- The shaft that carries and turns a robot vacuum's drive wheel.
- Along the shaft, z in mm:
  - sintered bronze bushes, 4 mm G7 bore, at 0 to 4 and 21.5 to 25.5
  - a plastic gear, moulded round the shaft, 4.2 to 21.3
  - the wheel's brass hub, 3.8 mm bore, 28.0 to 34.4; the shaft ends flush with it and stays in view
- The wheel end is passed through the outer bush first; the hub is then pressed on while a tool backs up the other end, through a 4.4 mm hole beyond z = 0.
- At the tread, radius 35 mm and z = 26.2: 16 N radial plus 16 N sideways. At the gear, z = 17.2: 67 N at a jam. Torque 0.75 N m.
- Household dust and damp.
- 300,000 per year.

The end stays in view in damp rooms, the journals run on bronze, and the wheel needs a grip without a screw. Hardened 420 stainless serves all three.

It is headed from 4.2 mm wire. A 12 mm land keeps the wire's size and is knurled for the gear; the steps at its ends lock the gear endways. The journals are ground to 3.96 mm for the 4 mm bushes.

At the wheel end a smooth 3.79 mm pilot, 2 mm long, squares the hub. Behind it a hard knurl cuts its own keyways in the brass. Its crests are 3.9 mm, held between 3.88 and 3.96 mm: the smallest still bites, and the largest still passes the bush.

The shaft starts at z = −0.6, so the press tool can meet it. Skid and jam together bend it by about 670 N mm at the outer end of the land, which gives 670 / 6.1 mm³ = 110 MPa, plus 750 / 12.2 mm³ = 61 MPa in shear, low for hardened steel.

CAD program (build123d, mm):

```python
"""Axle. The brief's z = 0 lies at z = 3.2 here."""

from functools import cache
from build123d import *

AXLE = (0, 0)
WALL = 1.5
SEAM = 18.5
FLOOR = SEAM + WALL
WHEEL_GAP = 1.4  # from the back of the gearbox to rim and tyre; the axle's float takes 0.2 of it
TYRE_FROM = FLOOR + WHEEL_GAP
TYRE_WIDTH = 16
WHEEL_FACE = TYRE_FROM + TYRE_WIDTH
INSERT_BORE = 3.8
INSERT_LENGTH = 6.4
INSERT_EDGE = 0.2
INSERT_TO = WHEEL_FACE + INSERT_EDGE
INSERT_FROM = INSERT_TO - INSERT_LENGTH
BUSH_BORE = 4
WIRE_STOCK_D, JOURNAL_D, AXLE_FROM, AXLE_TO, AXLE_CHAMFER, AXLE_STEP = 4.2, BUSH_BORE - 0.04, 2.6, INSERT_TO, 0.3, 0.3  # the press stops with axle and insert flush
GEAR_LAND = (11, 23)  # keeps the wire's size and is knurled; the output gear is moulded over it
KNURL_D, PILOT_SEAT_D, PILOT_LENGTH = INSERT_BORE + 0.1, INSERT_BORE - 0.01, 2


def turned(profile, centre=AXLE):
    """A round body from its (radius, level) corners."""
    with BuildPart() as body:
        with BuildSketch(Plane.XZ):
            Polygon(*profile, align=None)
        revolve(axis=Axis.Z)
    return body.part.moved(Pos(*centre))


def axle_profile(journal=JOURNAL_D, seat=KNURL_D, pilot=PILOT_SEAT_D):
    """From the end away from the wheel: journal, the gear's land, journal, knurl and pilot, with a cone at each step. Knurls are drawn plain, over their crests."""
    r, land, knurl, tip, c, step = journal / 2, WIRE_STOCK_D / 2, seat / 2, pilot / 2, AXLE_CHAMFER, AXLE_STEP
    (a, b), pilot_from = GEAR_LAND, AXLE_TO - PILOT_LENGTH
    return [(0, AXLE_FROM), (JOURNAL_D / 2 - c, AXLE_FROM), (r, AXLE_FROM + c + r - JOURNAL_D / 2), (r, a - step), (land, a), (land, b), (r, b + step), (r, INSERT_FROM - step), (knurl, INSERT_FROM),
            (knurl, pilot_from - step), (tip, pilot_from), (tip, AXLE_TO - c - tip + PILOT_SEAT_D / 2), (PILOT_SEAT_D / 2 - c, AXLE_TO), (0, AXLE_TO)]


@cache
def make_axle():
    with BuildPart() as axle:
        add(turned(axle_profile()))
    return axle.part


result = make_axle()
```
